A sheet hood covers the motor and belt on top of a screwdriving head. This piece closes its right end and carries a cable socket. Sizes run back and up from the hood's lower front corner.

- The hood's profile is 139 mm deep and 85 mm high, with a 16 mm outside radius at the upper rear corner. The piece joins its edge.
- The head's back plate has two M4 threads in its edge, 7 mm back, 12 and 52 mm up.
- The cable socket sits 107 mm back and 72 mm up. Its M16 thread is 4.2 mm long, and its nut takes 3 mm of that.
- The motor stands 19 to 76 mm back and 2 to 58 mm up, about 10 mm inside. Its heat must get out.
- No finger may reach the belt above it.
- White, like the rest of the machine; 600 a year.

The outline follows the hood, so what remains to choose is the sheet and the vents.

The socket's thread leaves 4.2 − 3 = 1.2 mm for the wall under its nut. Sheet of 1.21 mm fits that when bare. Powder on both faces adds about 0.15 mm, which leaves the nut 4.2 − 1.36 = 2.8 mm of thread, still enough to hold the socket. The hole is 16.2 mm, and 4.9 mm of metal remains above it.

Six slots, 4 mm wide and 52 mm long, let the motor's warm air out. They begin 38 mm back, beside the motor, and end 90 mm back, about 10 mm short of the socket's hole. At 4 mm they are too narrow for a finger, so they can reach up close to the belt. With a pitch of 10 mm, 6 mm of sheet stays between them.

Everything is flat, so one laser cut makes the piece from DC01, with no tool to pay for at 600 a year. It is tumbled to take off the burrs, welded to the hood and powder coated with it, which also covers the weld. A plug keeps the powder out of the socket's hole, where it would take about 0.15 mm of the thread's 0.2 mm of play.

The model, in build123d:

```python
"""Hood gland side. x runs right from the head's middle; the hood's lower front corner lies at y = 108, z = 210."""

from collections import namedtuple
from build123d import *

LEFT = (-1, 0, 0)
RIGHT = (1, 0, 0)
BACK = (0, 1, 0)
UP = (0, 0, 1)
CUT = Mode.SUBTRACT
ON_BASE = (Align.CENTER, Align.CENTER, Align.MIN)
SKIN = 1.21
CLEARANCE = {3: 3.4, 4: 4.5, 5: 5.5, 6: 6.6, 8: 9}
COUNTERBORE = {3: 6.5, 4: 8, 5: 9, 6: 11, 8: 14}
CAP, DOME, SUNK = "Cap screw", "Button screw", "Countersunk screw"
Fix = namedtuple("Fix", "points way d length grip head", defaults=[CAP])


def grid(xs, ys, zs):
    """Every point with these coordinates; a plain number stands for one."""
    xs, ys, zs = [v if isinstance(v, (list, tuple)) else [v] for v in (xs, ys, zs)]
    return [(x, y, z) for x in xs for y in ys for z in zs]


def row(count, pitch, middle=0):
    return [middle + (k - (count - 1) / 2) * pitch for k in range(count)]


HEAD_HALF = 40
HEAD_TOP = 295
HEAD_INSIDE = HEAD_HALF - SKIN
HOOD_Y, HOOD_Z, HOOD_R, VENTS_Z = (108, 247), 210, 16, row(6, 10, 250)
GLAND_AT = (HEAD_HALF, 215, 282)
SPINE_Y = (110, 120)
HOOD_FIX = Fix(grid(HEAD_INSIDE, sum(SPINE_Y) / 2, (222, 262)), RIGHT, 4, 8, SKIN, DOME)


def at(point, way=UP, x=None):
    """A place whose z points along way."""
    return Plane(point, x_dir=x, z_dir=way).location


def step(point, way, distance):
    return tuple(Vector(point) + Vector(way) * distance)


def outline(corners):
    """A sketch through corners (u, v) or (u, v, radius)."""
    points = [c[:2] for c in corners]
    if sum(a[0] * b[1] - b[0] * a[1] for a, b in zip(points, points[1:] + points[:1])) < 0:
        points.reverse()
    with BuildSketch() as sketch:
        Polygon(*points, align=None)
        for u, v, radius in [c for c in corners if len(c) == 3 and c[2]]:
            fillet(sketch.vertices().sort_by_distance((u, v, 0))[0], radius)
    return sketch.sketch


def prism(axis, corners, span, mode=Mode.ADD):
    """Extrudes an outline over a span of x (corners are y, z), y (x, z) or z (x, y)."""
    low, high = sorted(span)
    plane = {"x": Plane.YZ.offset(low), "y": Plane.XZ.offset(-high), "z": Plane.XY.offset(low)}[axis]
    extrude(plane * outline(corners), amount=high - low, dir=plane.z_dir, mode=mode)


def rounds(points, way, d, length, mode=Mode.ADD):
    with Locations(*[at(p, way) for p in points]):
        Cylinder(d / 2, length, align=ON_BASE, mode=mode)


def drill(points, way, d, depth):
    rounds(points, way, d, depth, CUT)


def slots(points, way, along, width, travel, depth):
    with BuildSketch(mode=Mode.PRIVATE) as slot:
        SlotCenterToCenter(travel, width)
    extrude([at(p, way, along) * slot.sketch.face() for p in points], amount=depth, dir=way, mode=CUT)


def cleared(fix, thick=None):
    """The clearance holes of a screw pattern; the heads are sunk where the piece is thicker than the grip."""
    drill(fix.points, fix.way, CLEARANCE[fix.d], fix.grip)
    seats = [step(p, fix.way, fix.grip) for p in fix.points]
    if thick:
        drill(seats, fix.way, COUNTERBORE[fix.d], thick - fix.grip)
    if fix.head == SUNK:
        with Locations(*[at(p, fix.way) for p in seats]):
            Cone(fix.d / 2, 1.12 * fix.d, 0.62 * fix.d, align=(Align.CENTER, Align.CENTER, Align.MAX), mode=CUT)


gland = True

with BuildPart() as plate:
    prism("x", [(HOOD_Y[0], HOOD_Z), (HOOD_Y[1], HOOD_Z), (HOOD_Y[1], HEAD_TOP, HOOD_R), (HOOD_Y[0], HEAD_TOP)], (HEAD_INSIDE, HEAD_HALF))
    slots(grid(HEAD_INSIDE, 172, VENTS_Z), RIGHT, BACK, 4, 48, SKIN)
    cleared(HOOD_FIX)
    if gland:
        drill([GLAND_AT], LEFT, 16.2, SKIN)

result = plate.part
```
